This shaft turns the disc of a 100 mm butterfly valve by 90 degrees and also acts as a cock. Heights are from the pipe's axis. The actuator has a 12 mm square socket from 91.5 to 102 mm. The disc has a 12 mm square hole from 27 to 45 mm and an 11 mm round hole below it; the housing's bores are 16 mm above and 11 mm below, down to -65 mm. With the disc shut, leak passages in the rubber liner at +51.5 and -51.5 mm must connect with a vent in the housing's side at 76 mm and a drain under the shaft's foot; open, they must be cut off. Passages and vent meet the shaft in the shut disc's plane, square to two flats of the disc's hole. A jammed disc at 8 bar air brings 153 N m. It touches cleaning liquid and steam at 130 C. We make 160 a year.

Torque picks the material. On a 12 mm square, 153 N m gives 153000 / (0.208 x 11.94³) = 430 MPa in shear, and the bore through the lower square adds a few per cent there. 316L yields at roughly 120 MPa in shear, so I use 17-4PH age-hardened to H1025, which yields at roughly 577 MPa in shear. The softer H1150, at roughly 418 MPa, would not do.

The shaft goes in from above through housing and disc, so it only gets thinner downward: 15.94 mm journal, square for the disc, 10.94 mm pivot. The upper square fits the actuator. Each fit has 0.06 mm of play.

For the cock, a 5 mm bore rises from the foot to 80 mm, and 4 mm cross holes meet it at -51.5, 51.5 and 76 mm. All three point the same way. With the disc shut they face the passages; a quarter turn moves the two liner ports against plain rubber, which seals them. The bore ends below the actuator's square, so that square stays solid.

The shaft can also go in a quarter turn wrong, and once it is seated its holes are out of sight. The passages would then be blocked with the disc shut, so that a leak goes unseen, and open to the pipe with the disc open. So a line 1 mm wide and 0.5 mm deep runs across its top end, along the cross holes, and the fitter sets it parallel to the disc's faces before the actuator covers it.

It is turned from bar and gun-drilled, then the squares and the line are milled. The journals are polished; whether they gall in the housing is to be tested.

CAD program (FreeCAD, mm):

```python
"""Stem DN100. Pivot, journal and two squares. The leakage valve's stem is also the cock of its drain and vent:
its ports meet the liner's passages while the disc is shut, and the liner seals them when it is open."""

import FreeCAD as App
import Part
from FreeCAD import Vector
from math import radians, tan

LINE_D = 104
LINE_WALL = 2
VENT_PORT_Z = 76
EDGE = 0.5
LEAD_IN = 1
CARBIDE = 140  # drill point
SOCKET = 12
SOCKET_DEPTH = 12
BORE = LINE_D / 2 - LINE_WALL
PAD = 90
STEM = 8
SQUARE = 12
PIVOT = 11
LINER_T = 7
STEM_PLAY = 0.06
LEAK_HUB = 45.4  # height of the disc's two flats, on which the liner seals all round the stem
COCK_D = 4
COCK_Z = 51.5
LEAK_WAY = 5
PAD_RECESS = 4
MARK_W = 1  # the line across the top end, which shows the fitter which way the cross holes point
MARK_DEPTH = 0.5

X = Vector(1, 0, 0)
Z = Vector(0, 0, 1)


def turned(*corners):
    """A solid of revolution about Z; corners are radius and height."""
    points = [Vector(r, 0, z) for r, z in corners]
    return Part.Face(Part.makePolygon(points + points[:1])).revolve(Vector(), Z, 360)


def drill_point(d, point):
    return d / 2 / tan(radians(point / 2))


stem_foot = -BORE - LINER_T - 8
square_foot = LEAK_HUB - 1.5 * SQUARE  # where the square that drives the disc ends

# Width, foot and top of the disc's square and of the actuator's.
stem_squares = ((SQUARE - STEM_PLAY, square_foot, LEAK_HUB + 1),
                (SOCKET - STEM_PLAY, PAD - PAD_RECESS + 0.1, PAD + SOCKET_DEPTH - 0.3))

STEM_PORTS = (-COCK_Z, COCK_Z, VENT_PORT_Z)

pivot = (PIVOT - STEM_PLAY) / 2
journal = STEM - STEM_PLAY / 2
top = stem_squares[1][2]

stem = turned((0, stem_foot), (pivot - EDGE, stem_foot), (pivot, stem_foot + 1.5), (pivot, square_foot),
              (journal, square_foot), (journal, top - LEAD_IN), (journal - LEAD_IN, top), (0, top))

for flats, foot, head in stem_squares:
    around = Part.makeCylinder(2 * STEM, head - foot, Vector(0, 0, foot))
    square = Part.makeBox(flats, flats, head - foot + 2, Vector(-flats / 2, -flats / 2, foot - 1))
    stem = stem.cut(around.cut(square))

way_end = VENT_PORT_Z + COCK_D
stem = stem.cut(turned((0, stem_foot), (LEAK_WAY / 2, stem_foot), (LEAK_WAY / 2, way_end),
                       (0, way_end + drill_point(LEAK_WAY, CARBIDE))))
for z in STEM_PORTS:
    stem = stem.cut(Part.makeCylinder(COCK_D / 2, 4 * STEM, Vector(-2 * STEM, 0, z), X))
stem = stem.cut(Part.makeBox(4 * STEM, MARK_W, MARK_DEPTH + 1, Vector(-2 * STEM, -MARK_W / 2, top - MARK_DEPTH)))

result = stem.removeSplitter()
Part.show(result)
```
